The rear top cover of a tracked robot's body also carries its cooling fans, and comes off for work on the motors below. One a year. Coordinates in mm: x left and y rearward from the middle of the nose, z up from the underside.

- It rests on the body's side rims, tops at z = 139, x = 119 to 135 on each side.
- In front, a bulkhead's rear face at y = 323 has 4.5 mm holes at x = 0 and ±80, z = 129.5. The lid ends at y = 322.7 with its top at z = 140, and both covers should lie in one plane.
- At the back, a plate's outer face at y = 474 has M4 threads at the same x and z.
- Two fans, 80 x 80 x 25, blow through it from below. Centres: (±71.5, 393); four M4 holes each on a 71.5 square.
- Fingers and rubble must stay out of the blades.
- Dry, dusty air.

A flat cover would need screws along the rims. Folding both ends down lets six M4 screws go in horizontally instead, three at each end, and the top stays flush with the lid.

The piece is 1 mm 304, laser-cut and bent. The rear flange hangs outside the rear plate. The front one goes down behind the bulkhead, and since the side rims are in its way it is only 237 mm wide. It holds three pressed-in nuts, because nobody can reach behind it once the deck is on. Both flanges end at z = 122.5, 7 mm below the screws.

Over each fan I cut 26 slots of 2.5 x 31 mm, too narrow for a finger. They open about 1,980 mm², roughly half of what the fan sweeps, so they throttle it; that is the price of the guard. The fans hang on through screws in 4.5 mm holes. Between the fans' frames the sheet stays whole, as nothing has to pass there. Even a 15 mm hole on the centre line would let in grit, and a finger or small rubble too, with the fans' open undersides only 25 mm down and 24 mm to the side of its edge.

CAD program (CadQuery, mm):

```python
"""Deck."""

import cadquery as cq

WIDTH, LENGTH, HEIGHT = 270, 475, 140
SHEET = 1
BEND_R = 1
BEND_OUT = BEND_R + SHEET
HALF = WIDTH / 2
RIM_Z = HEIGHT - SHEET  # lid and deck lie on this
RIM_W = 16
FLANGE_GAP = 0.5  # from the front flange's ends to the side rims, and from its bend to the full-width sheet behind
SEAM_Y = 323
DECK_FLANGE_H = 17.5
CLEAR = {3: 3.4, 4: 4.5, 5: 5.5, 6: 6.6}
CLINCH = {3: (4.2, 6.3, 1.5), 4: (5.4, 7.9, 2), 5: (6.4, 8.7, 2)}  # hole, body, height of self-clinching nuts, of the hardened kind for stainless sheet
SIDES = (1, -1)  # left, right
FAN_SQUARE = 71.5
FAN_X, FAN_Y = 71.5, 393
SLOT_L, SLOT_W, SLOT_PITCH, SLOT_COUNT, SLOT_ROWS_APART = 31, 2.5, 5, 13, 35
DECK_SCREW_X, DECK_SCREW_Z = (-80, 0, 80), 129.5
FAN_SCREWS = [(s * FAN_X + a * FAN_SQUARE / 2, FAN_Y + b * FAN_SQUARE / 2) for s in SIDES for a in SIDES for b in SIDES]


def folded(flange_y, end_y, half_width):
    """A sheet at the deck's height that runs from end_y to flange_y and bends square down into a flange there."""
    low = HEIGHT - DECK_FLANGE_H
    inward = 1 if end_y > flange_y else -1
    bend_y, inner_y = flange_y + inward * BEND_OUT, flange_y + inward * SHEET
    return (
        cq.Workplane("YZ")
        .moveTo(flange_y, low)
        .lineTo(flange_y, HEIGHT - BEND_OUT)
        .tangentArcPoint((bend_y, HEIGHT), relative=False)
        .lineTo(end_y, HEIGHT)
        .lineTo(end_y, RIM_Z)
        .lineTo(bend_y, RIM_Z)
        .tangentArcPoint((inner_y, HEIGHT - BEND_OUT), relative=False)
        .lineTo(inner_y, low)
        .close()
        .extrude(half_width, both=True)
    )


def holes(plane, origin, points, diameter, depth):
    return cq.Workplane(plane, origin=origin).pushPoints(points).circle(diameter / 2).extrude(depth)


screws = [(x, DECK_SCREW_Z) for x in DECK_SCREW_X]
deck = folded(LENGTH, SEAM_Y + BEND_OUT + FLANGE_GAP, HALF).union(
    folded(SEAM_Y, FAN_Y, HALF - RIM_W - FLANGE_GAP)
)
for s in SIDES:
    deck = deck.cut(
        cq.Workplane("XY", origin=(s * FAN_X, FAN_Y, RIM_Z))
        .rarray(SLOT_PITCH, SLOT_ROWS_APART, SLOT_COUNT, 2)
        .slot2D(SLOT_L, SLOT_W, 90)
        .extrude(SHEET)
    )
deck = (
    deck.cut(holes("XY", (0, 0, RIM_Z), FAN_SCREWS, CLEAR[4], SHEET))
    .cut(holes("XZ", (0, LENGTH, 0), screws, CLEAR[4], SHEET))
    .cut(holes("XZ", (0, SEAM_Y, 0), screws, CLINCH[4][0], -SHEET))
)

result = deck
```
